This is the second of five level decks in a walking-assist robot. It carries the computer and power electronics. Datum: the robot's middle line, y ahead, on the deck's upper face.

- Clamped between 20 mm posts by M8 studs at (±156, 90) and (±230, -60).
- Computer, 3.2 kg: M4 screws at (±123, 70) and (±123, 190). Converter: M4 at (180, 62) and (180, -52). Both have 2 mm ears and M4 x 10 screws.
- Power board: M3 standoffs at (-260 and -140, -40 and 70).
- Six cover brackets hang under the rim, each on two M5 screws 20 mm apart; their places follow the cover.
- A cable liner needs an opening 96 x 26 mm with round ends at (0, -62).
- Leads from a switch panel behind the deck rise past it: keep |x| < 60 free behind y = -110.
- Stay within 315 mm of (0, -25) and ahead of y = -195.
- Five a year.

Everything here bolts to flat faces, so a plate does the job: 6061-T6, laser cut with its cable way, then drilled and tapped. No tool is needed for five a year.

I make it 8 mm thick. An M4 x 10 screw through a 2 mm ear then uses the full thickness as thread, and no nuts have to be reached from below. The post holes are 9 mm, drilled clear, because the studs clamp the deck between post ends.

The outline is a circle of 300 mm radius about (0, -25), cut off at y = -175. That reaches the rim brackets and the outer posts and stays inside the room given. A round recess in the back edge, 85 mm deep, lets the switch leads rise. It leaves 15 mm of plate behind the cable opening. The two horns beside it are rounded at 30 mm.

The part in build123d (millimetres):

```python
"""Computer deck. z = 0 is its underside; its upper face, the datum, lies at z = 8."""

import functools
import math
from build123d import *

UP = (Align.CENTER, Align.CENTER, Align.MIN)
CLEAR = {3: 3.4, 4: 4.5, 5: 5.5, 6: 6.6, 8: 9.0}
SIDES = (1, -1)
WHEEL_R = 55
AXLE_TURN, WHEEL_X, FRONT_Y, REAR_Y = 30, 232, 195, -162
WHEELS = ((AXLE_TURN, WHEEL_X, FRONT_Y), (180 - AXLE_TURN, -WHEEL_X, FRONT_Y), (180 + AXLE_TURN, -WHEEL_X, REAR_Y), (-AXLE_TURN, WHEEL_X, REAR_Y))
WHEEL_AT = 106
BLOCK_END = 70
PLATE_T = 8
BLOCK_MID = (PLATE_T + BLOCK_END) / 2
BLOCK_SCREWS = [(s * 42, BLOCK_MID + z) for s in SIDES for z in (-19, 19)]  # x and z on the block's top
BLOCK_DOWELS = ((18, BLOCK_MID), (-18, BLOCK_MID))
DECK_DOWEL = 5.1  # their holes in the deck have the play that lets any drive go in any place
DECK_T = (10, 8, 8, 8, 8)
POST_SHORT = 137
POST_LONG = 181
BASE_UNDER = 125
DECK_TOP = [BASE_UNDER + sum(DECK_T[:k + 1]) + sum((POST_SHORT, POST_SHORT, POST_LONG, POST_LONG)[:k]) for k in range(5)]
DECK_UNDER = [top - t for top, t in zip(DECK_TOP, DECK_T)]
BLOCK_TOP = BASE_UNDER - WHEEL_R
FRONT_POST, REAR_POST = (156, 90), (230, -60)
SINK_M8 = 18.5  # the lowest posts' screws lie flush under the base deck
DECK_W, DECK_NOSE, DECK_HORN, HORN_R = 300, 275, -175, 30  # the half-moon
RECESS_W, RECESS_Y = 160, -90  # the recess in the back edge: half its width, and the y it reaches
BASE_HORN, BASE_RECESS_W = -195, 135  # the base deck's horns carry the rear drives
SHELF_W, SHELF_NOSE, SHELF_BACK = 258, 175, -110  # fourth deck
TOP_CORNERS = ((250, -105), (250, -40), (172, 108))
SLOT_L, SLOT_W, SLOT_Y, SHELF_SLOT_Y = 96, 26, -62, -20  # cable ways
BASE_SLOT_L, BASE_SLOT_X = 56, 52  # the base deck has two
WALL = 7
PART_Y = -65  # seam between the front and the rear covers
RUN_OUT = 9  # the form goes on past the seam and is trimmed there
DRAFT = 4
BODY_ROWS = [
    (0, 331, 193, 18, 72, 115, 44, 386, 4.6),
    (55, 337, 194, 18, 72, 120, 48, 388, 4.6),
    (112, 348, 190, 17, 72, 135, 52, 388, 4.0),
    (146, 358, 184, 12, 76, 145, 86, 387, 3.5),
    (166, 363, 180, 8, 88, 151, 159, 386, 3.2),
    (206, 369, 176, 3, 126, 155, 196, 384, 2.8),
    (284, 367, 171, 0, 158, 146, 190, 379, 2.5),
    (375, 354, 165, 0, 164, 138, 164, 373, 2.4),
    (468, 329, 139, 0, 163, 119, 142, 365, 2.4),
    (570, 314, 117, 0, 162, 104, 124, 348, 2.4),
    (680, 312, 105, 0, 162, 95, 109, 300, 2.6),
    (775, 309, 98, 0, 162, 90, 100, 245, 2.8),
    (834, 296, 83, 0, 160, 78, 86, 209, 2.8),
    (860, 260, 45, 0, 154, 43, 47, 115, 2.7),
    (864, 210, 4, 0, 140, 4, 4, 4, 2.6)]
CROWN_SCREWS = ((70, 20), (-70, 20))
BRACKET_T = 3
BRACKET_EYE = 45
BRACKET_SCREWS = (60, 80)
BRACKET_LEAN = 9  # where the cover slopes the leg is bent that much further, so that the nut's flange and the screw's head lie flat
BUFFER_T = 5
BUFFER_SQUEEZE = 0.5
COVER_SCREWS = [(cover, side, s * x, deck, way, lean) for cover, side, xs, deck, way, lean in (
    ("Rear skirt", -1, (252,), 1, -1, 0), ("Rear skirt", -1, (0, 336), 0, -1, BRACKET_LEAN),
    ("Front skirt", 1, (100, 361), 1, -1, 0), ("Front skirt", 1, (100,), 0, -1, 0), ("Front skirt", 1, (325, 337), 0, -1, BRACKET_LEAN),
    ("Front body", 1, (100,), 2, 1, BRACKET_LEAN), ("Front body", 1, (293,), 3, 1, 0)) for x in xs for s in (SIDES if x else (1,))]
PADS = [("Right body pad", 200, -158, 2, 1), ("Left body pad", -200, -158, 2, 1), ("Chest panel", 50, -130, 4, -1), ("Chest panel", -50, -130, 4, -1)]
LOOP_Y, LOOP_Z, LOOP_TILT = -140, 933, 24  # the loop's plane rises toward the user
HANDLE_END = (267, -304, 867)
HANDLE_KNEE, HANDLE_KNEE_R = (252, -241, 877), 60
RAIL_CORNER, RAIL_CORNER_R = (223, -165), 33
RAIL_APEX, RAIL_APEX_R = -254, 370
BOW_LANDS, BOW_APEX, BOW_R = 0.8, (0, 220, 789), 184  # how far round the rail's corner it starts; its own corner and radius
COPE_SHORT = 4
RAIL_POST_X = 144
FOOT_SCREWS = 50
NECK_Y = 50
NECK_GUIDE = 41
SOCKET_T = 8
SOCKET_WAY = 32
SOCKET_PCD = 70
TRAY_T = 2
STRAP_SCREW = 115
PACKS = ((0, 165, 0, -90), (0, 73, 2, -90))  # x, y, deck and turn of the two pairs; they stand well ahead, against the user's lean
UNITS = {"Computer": ((0, 130, 1, 0), (230, 170, 65), 246, (-60, 60)),
         "Converter": ((180, 5, 1, 90), (100, 70, 32), 114, (0,)),
         "Tilt sensor": ((-180, 0, 2, 90), (58, 58, 22), 72, (0,))}
FUSE_SCREWS = 58
FUSES = ((180, 55, 0, 0), (170, -20, 2, 90))
LOOM_SCREWS = 44
LOOMS = ((150, -55, 90, 1), (-115, NECK_Y, -90, -1))  # x, y, turn, way
EAR_T = 2
SCANNER_Y = 206
SCANNER_SCREWS = (70, 60)
BOARD_EDGE = 5
SERVO, SERVO_AT = (100, 130), (-165, -58)
SENSE, SENSE_AT = (70, 100), (150, -20)
POWER = (130, 120)
POWER_AT = (-200, 15)


def blend(rows, t):
    """The smooth curve that the rows guide, from the first (t = 0) to the last (t = 1)."""
    last = len(rows) - 1
    k = min(int(t * last), last - 1)
    s = t * last - k
    ends = [[2 * a - b for a, b in zip(rows[i], rows[j])] for i, j in ((0, 1), (-1, -2))]
    near = [ends[0], *rows, ends[1]][k:k + 4]
    weights = ((1 - s) ** 3, 3 * s ** 3 - 6 * s * s + 4, -3 * s ** 3 + 3 * s * s + 3 * s + 1, s ** 3)
    return [sum(w * v for w, v in zip(weights, column)) / 6 for column in zip(*near)]


@functools.cache
def plan(side, v):
    """Height and guide points (x, depth) of one level section of the front (side 1) or the rear (side -1)."""
    z, half, lobe, tuck, crease_x, crease, belly, nose, full = blend(BODY_ROWS, v)
    lean, wide = math.tan(math.radians(DRAFT)), half - crease_x
    if side < 0:
        guides = [(half, 0), (half - 0.3 * lean * lobe - 0.3 * tuck, 0.3 * lobe), (half - 0.04 * wide - 0.6 * lean * lobe - tuck, 0.62 * lobe),
                  (half - 0.2 * wide - tuck, 0.94 * lobe), (half - 0.48 * wide, 1.02 * lobe), (crease_x + 0.24 * wide, 0.8 * lobe + 0.2 * crease),
                  (crease_x + 14, 0.25 * lobe + 0.75 * crease), (crease_x, crease), (crease_x - 14, 0.75 * crease + 0.25 * belly),
                  (0.68 * crease_x, 0.2 * crease + 0.8 * belly), (0.34 * crease_x, belly), (0, belly)]
    else:
        parts = [(math.sin(k * math.pi / 14) ** (2 / full) + math.sin(k * math.pi / 14)) / 2 for k in range(7)]
        guides = [((half - lean * nose * p) * (1 - p ** full) ** (1 / full), nose * p) for p in parts] + [(0, nose)]
    return z, guides + [(-x, depth) for x, depth in guides[-2::-1]]


def skin_point(side, u, v):
    z, guides = plan(side, min(max(v, 0), 1))
    x, depth = blend(guides, min(max(u, 0), 1))
    return Vector(x, PART_Y + side * (depth - RUN_OUT), z)


def skin_normal(side, u, v, step=1e-4):
    along = skin_point(side, u + step, v) - skin_point(side, u - step, v)
    rising = skin_point(side, u, v + step) - skin_point(side, u, v - step)
    return along.cross(rising).normalized() * side


def where(rising, value):
    """The t between 0 and 1 at which a rising function has that value."""
    low, high = 0, 1
    for _ in range(30):
        low, high = ((low + high) / 2, high) if rising((low + high) / 2) < value else (low, (low + high) / 2)
    return low


def touching(side, z, rising, value):
    """The plane that touches the skin at that height, where a rising measure of its points has that value; its z points out."""
    v = where(lambda t: plan(side, t)[0], z)
    u = where(lambda t: rising(skin_point(side, t, v)), value)
    normal = skin_normal(side, u, v)
    return Plane(skin_point(side, u, v), x_dir=Vector(0, 0, 1).cross(normal), z_dir=normal)


def on_skin(side, x, z):
    return touching(side, z, lambda p: -p.X, -x)


def on_leg(lean, out, up):
    """A point of a cover bracket's leg: that far outside its middle, and as high as that on an upright leg."""
    middle = BRACKET_T / 2
    return Vector(0, middle, middle) + Vector(0, -out, up - middle).rotate(Axis.X, -lean)


def screw_head(lean):
    """Where the cover's outside lies, seen from its bracket."""
    return on_leg(lean, BRACKET_T / 2 + BUFFER_T - BUFFER_SQUEEZE + WALL, BRACKET_EYE)


def screw_seat(side, x, deck, way, lean):
    """Where a cover screw's countersink lies; its z points out, square to the bracket's leg."""
    touch = on_skin(side, x, (DECK_TOP if way > 0 else DECK_UNDER)[deck] + way * screw_head(lean).Z)
    level = Vector(touch.z_dir.X, touch.z_dir.Y).normalized()
    return Plane(touch.origin, x_dir=touch.x_dir, z_dir=level + Vector(0, 0, way * math.tan(math.radians(lean))))


def pad_seats(piece=None):
    """The mouths of a piece's inserts, or of all; their z points into the robot."""
    return [Plane((x, y, (DECK_TOP if way > 0 else DECK_UNDER)[deck] + way * BRACKET_EYE), x_dir=(1, 0, 0), z_dir=(0, 1, 0))
            for name, x, y, deck, way in PADS if piece in (None, name)]


@functools.cache
def brackets():
    """Each bracket's deck, place and lean: its y points away from the cover, its z away from the deck."""
    eyes = [(seat.origin, -Vector(seat.z_dir.X, seat.z_dir.Y).normalized(), screw_head(lean), deck, way, lean)
            for _, side, x, deck, way, lean in COVER_SCREWS for seat in [screw_seat(side, x, deck, way, lean)]]
    eyes += [(seat.origin, seat.z_dir, Vector(0, 0, BRACKET_EYE), *pad[3:], 0) for pad, seat in zip(PADS, pad_seats())]
    return [(deck, Plane(at - inward * spot.Y - (0, 0, way * spot.Z), x_dir=inward.cross(Vector(0, 0, way)), z_dir=(0, 0, way)), lean) for at, inward, spot, deck, way, lean in eyes]


def drives():
    """Each drive unit's own frame: z out along the axle, y up."""
    ways = [(Vector(math.cos(math.radians(a)), math.sin(math.radians(a))), Vector(x, y, WHEEL_R)) for a, x, y in WHEELS]
    return [Plane(middle - out * WHEEL_AT, x_dir=Vector(0, 0, 1).cross(out), z_dir=out) for out, middle in ways]


def stand(x, y, deck, turn=0):
    return Pos(x, y, DECK_TOP[deck]) * Rot(0, 0, turn)


def spots(places):
    return [(round(p.position.X, 3), round(p.position.Y, 3)) for p in places]


def on_blocks(points):
    """Points of each bearing block's top, on the base deck's upper face."""
    return [Pos(d.from_local_coords((x, BLOCK_TOP + DECK_T[0], z))) for d in drives() for x, z in points]


def columns():
    return [(s * x, y) for x, y in (FRONT_POST, REAR_POST) for s in SIDES]


def loom_places():
    """The chest's and the head's socket; the plug comes from its +y."""
    return [Pos(x, y, (DECK_TOP if way > 0 else DECK_UNDER)[3]) * Rot(0, 0, turn) * Rot(0, 90 - 90 * way, 0) for x, y, turn, way in LOOMS]


def unit_screws():
    """Deck and place of each M4 screw that holds a bought unit by its ears."""
    units = [(at[2], stand(*at), pitch, ys) for at, _, pitch, ys in UNITS.values()] + [(at[2], stand(*at), FUSE_SCREWS, (0,)) for at in FUSES]
    units += [(3, place, LOOM_SCREWS, (0,)) for place in loom_places()]
    return [(deck, place * Pos(s * pitch / 2, y, EAR_T)) for deck, place, pitch, ys in units for s in SIDES for y in ys]


def strap_screws():
    return [(at[2], stand(*at) * Pos(0, s * STRAP_SCREW, 2 * TRAY_T)) for at in PACKS for s in SIDES]


def bracket_screws():
    return [(deck, place.location * Pos(0, y, BRACKET_T)) for deck, place, _ in brackets() for y in BRACKET_SCREWS]


def board_holes(size):
    return [(sx * (size[0] / 2 - BOARD_EDGE), sy * (size[1] / 2 - BOARD_EDGE)) for sx in SIDES for sy in SIDES]


def standoff_spots():
    return [(at[0] + x, at[1] + y) for size, at in ((SERVO, SERVO_AT), (SENSE, SENSE_AT)) for x, y in board_holes(size)]


def power_spots():
    return [(POWER_AT[0] + x, POWER_AT[1] + y) for x, y in board_holes(POWER)]


def scanner_spots():
    return [(sx * SCANNER_SCREWS[0] / 2, SCANNER_Y + sy * SCANNER_SCREWS[1] / 2) for sx in SIDES for sy in SIDES]


def foot_spots():
    return [(s * RAIL_POST_X + sx * FOOT_SCREWS / 2, rail_post_top()[0].Y + sy * FOOT_SCREWS / 2) for s in SIDES for sx in SIDES for sy in SIDES]


def socket_screws():
    return [stand(0, NECK_Y, 3, 45 + 90 * k) * Pos(SOCKET_PCD / 2, 0, SOCKET_T) for k in range(4)]


def deck_holes(k):
    """A deck's small holes, as (x, y, diameter, "drill", "sink", "tap" or "ream")."""
    groups = [(columns(), CLEAR[8], "drill" if k else "sink"), (spots(p for deck, p in unit_screws() if deck == k), 4, "tap"),
              (spots(p for deck, p in strap_screws() + bracket_screws() if deck == k), 5, "tap")]
    groups += {0: [(spots(on_blocks(BLOCK_SCREWS)), 6, "tap"), (spots(on_blocks(BLOCK_DOWELS)), DECK_DOWEL, "ream"), (standoff_spots(), 3, "tap")],
               1: [(power_spots(), 3, "tap")],
               2: [(scanner_spots(), CLEAR[5], "drill")],
               3: [(spots(socket_screws()), 5, "tap")], 4: [(foot_spots(), CLEAR[6], "drill"), (CROWN_SCREWS, CLEAR[5], "drill")]}.get(k, [])
    return [(x, y, d, kind) for points, d, kind in groups for x, y in points]


def slot_y(k):
    return SLOT_Y if k < 3 else SHELF_SLOT_Y


def deck_blank(k):
    """A deck as it leaves the laser: its outline and its cable way."""
    half, nose, back = (DECK_W, DECK_NOSE, DECK_HORN if k else BASE_HORN) if k < 3 else (SHELF_W, SHELF_NOSE, SHELF_BACK)
    with BuildSketch(mode=Mode.PRIVATE) as sketch:
        if k == 4:
            Polygon(*TOP_CORNERS, *[(-x, y) for x, y in TOP_CORNERS[::-1]], align=None)
            fillet(sketch.vertices(), 15)
        else:
            with Locations((0, nose - half)):
                Circle(half)
            with Locations((0, back)):
                Rectangle(3 * half, 2 * half, align=(Align.CENTER, Align.MAX), mode=Mode.SUBTRACT)
            if k < 3:
                depth = RECESS_Y - back
                radius = ((RECESS_W if k else BASE_RECESS_W) ** 2 + depth ** 2) / (2 * depth)
                with Locations((0, RECESS_Y - radius)):
                    Circle(radius, mode=Mode.SUBTRACT)
            fillet([v for v in sketch.vertices() if abs(v.Y - back) < 0.01], HORN_R)
            with Locations(*[(x, slot_y(k)) for x in ((0,) if k else (BASE_SLOT_X, -BASE_SLOT_X))]):
                SlotOverall(SLOT_L if k else BASE_SLOT_L, SLOT_W, mode=Mode.SUBTRACT)
        if k > 2:
            with Locations((0, NECK_Y)):
                Circle((SOCKET_WAY if k == 3 else NECK_GUIDE) / 2, mode=Mode.SUBTRACT)
    return sketch.sketch


def in_loop(x, y):
    return Vector(x, y, LOOP_Z + (LOOP_Y - y) * math.tan(math.radians(LOOP_TILT)))


def mirrored(point):
    return Vector(-point.X, point.Y, point.Z)


def rail_nodes():
    """Corners of the rail's centre line, and the radius at each."""
    half, radii = [Vector(HANDLE_END), Vector(HANDLE_KNEE), in_loop(*RAIL_CORNER)], [HANDLE_KNEE_R, RAIL_CORNER_R]
    return half + [in_loop(0, RAIL_APEX)] + [mirrored(p) for p in half[::-1]], radii + [RAIL_APEX_R] + radii[::-1]


def bow_landing():
    """Where the bow's centre line meets the rail's right corner, and the rail's direction there."""
    corner = bent_line(*rail_nodes())[3]
    return corner @ BOW_LANDS, corner % BOW_LANDS


def bow_nodes():
    landing, apex = bow_landing()[0], Vector(BOW_APEX)
    end = landing + (apex - landing).normalized() * COPE_SHORT
    return [end, apex, mirrored(end)], (BOW_R,)


def bent_line(nodes, radii):
    """Straights and arcs through the corners."""
    edges, start = [], nodes[0]
    for before, corner, after, radius in zip(nodes, nodes[1:], nodes[2:], radii):
        come, leave = (corner - before).normalized(), (after - corner).normalized()
        reach = radius * math.tan(math.radians(come.get_angle(leave)) / 2)
        edges += [Edge.make_line(start, corner - come * reach), Edge.make_tangent_arc(corner - come * reach, come, start := corner + leave * reach)]
    return edges + [Edge.make_line(start, nodes[-1])]


def rail_post_top():
    """The point of the bow's centre line over the right post, and its direction."""
    arc = bent_line(*bow_nodes())[1]
    t = where(lambda s: -(arc @ s).X, -RAIL_POST_X)
    return arc @ t, arc % t


k = 1

with BuildPart() as plate:
    with BuildSketch():
        add(deck_blank(k))
        for x, y, d, _ in deck_holes(k):
            with Locations((x, y)):
                Circle(d / 2, mode=Mode.SUBTRACT)
    extrude(amount=DECK_T[k])
    if k == 0:
        with Locations(*columns()):
            Cone(SINK_M8 / 2, CLEAR[8] / 2, (SINK_M8 - CLEAR[8]) / 2, align=UP, mode=Mode.SUBTRACT)

result = plate.part
```
